A prosthetic hand's chassis is joined to its turning wrist by this part, which also carries the clicks. Measured up from the wrist's end, it sits on a 29.97 mm spigot that ends at 16.6 mm, clears a fixed cage and ring that end at 15 mm, and meets a plate at 25 mm with a 12 mm locating hole; three M3 screws pass through on an 11.3 mm radius at 52, 128 and 270 degrees, a 14 mm contact socket rises to 19 mm in the centre, and its lead leaves upward through a grommet made for a 9 mm hole. Eight M4 x 9 ball plungers press down into holes in that ring on a 17.4 mm radius, at 36, 72, 126, 162, 216, 252, 306 and 342 degrees; the pull is 230 N, the shell above 22 mm leaves a 41.4 mm opening, and 150 are made yearly.

I turn this from both ends in 7075, then drill and tap it on the mill and anodise it. A recess 30 mm wide and 1.5 mm deep centres it on the spigot. That puts its lower face at 15.1 mm, 0.1 mm clear of the cage. On top, an 11.97 mm pilot, 2 mm high, centres the plate.

The eight M4 threads run right through, so each plunger is set from above before the plate goes on. They set the outside: their edge is at 19.4 mm radius, and the 40.4 mm neck, as wide as the shell's opening allows with 0.5 mm of gap, leaves 0.8 mm of wall there. Lower down the body is 43 mm across, with a fine groove and a bead. Inside, only 0.4 mm stands between recess and threads, over the recess's 1.5 mm height, and the 0.3 mm lead-in drawn at the recess's mouth thins that to 0.1 mm at the lower face, an edge that the tap can tear. Before it is made, that lead-in must come down to 0.1 mm, which leaves 0.3 mm there.

The centre steps from 14.1 mm, for the contact socket, to 9 mm for the grommet.

CAD program (CadQuery, mm):

```python
"""Collar."""

import math
import cadquery as cq

LEAD_IN = 0.3
M3_CLEAR = 3.4
RUN = 0.03
PLATE_Z = (25, 32.5)
PILOT = (12, 2)
COLLAR_Z, COLLAR_D, BEAD_D, NECK_D, COLLAR_GROOVE = 15.1, 43, 42.2, 40.4, (19.6, 20.1, 41)
SPIGOT_D = 30
SPIGOT_Z = 16.6
DETENT_R = 17.4
PLUNGER_D = 4
PLUNGER_ANGLES = (36, 72, 126, 162, 216, 252, 306, 342)
BOLT_R = 11.3
BOLT_ANGLES = (52, 128, 270)
COAX_D = 14
COAX_Z = (1, 19)
LEAD_BORE = 9


def polar(radius, angle):
    return radius * math.cos(math.radians(angle)), radius * math.sin(math.radians(angle))


def turned(profile):
    """A solid about Z from corners (diameter, z)."""
    return cq.Workplane("XZ").polyline([(d / 2, z) for d, z in profile]).close().revolve(360, (0, 0), (0, 1))


BOLTS = [polar(BOLT_R, angle) for angle in BOLT_ANGLES]
COLLAR_PROFILE = [(SPIGOT_D, COLLAR_Z), (COLLAR_D, COLLAR_Z), (COLLAR_D, COLLAR_GROOVE[0]), (COLLAR_GROOVE[2], COLLAR_GROOVE[0]), (COLLAR_GROOVE[2], COLLAR_GROOVE[1]),
                  (BEAD_D, COLLAR_GROOVE[1]), (BEAD_D, 21), (NECK_D, 22), (NECK_D, PLATE_Z[0]), (PILOT[0] - RUN, PLATE_Z[0]), (PILOT[0] - RUN, PLATE_Z[0] + PILOT[1]), (LEAD_BORE, PLATE_Z[0] + PILOT[1]),
                  (LEAD_BORE, COAX_Z[1] + 0.5), (COAX_D + 0.1, COAX_Z[1] + 0.5), (COAX_D + 0.1, SPIGOT_Z), (SPIGOT_D, SPIGOT_Z)]
PLUNGERS = [polar(DETENT_R, angle) for angle in PLUNGER_ANGLES]

collar = (
    turned(COLLAR_PROFILE)
    .faces("<Z").edges().chamfer(LEAD_IN)
    .faces(">Z").edges(cq.selectors.RadiusNthSelector(-1)).chamfer(LEAD_IN)
)

base = cq.Workplane("XY", origin=(0, 0, COLLAR_Z))
collar = collar.cut(base.pushPoints(BOLTS).circle(M3_CLEAR / 2).extrude(PLATE_Z[0] - COLLAR_Z))
collar = collar.cut(base.pushPoints(PLUNGERS).circle(PLUNGER_D / 2).extrude(PLATE_Z[0] - COLLAR_Z))  # M4

result = collar
```
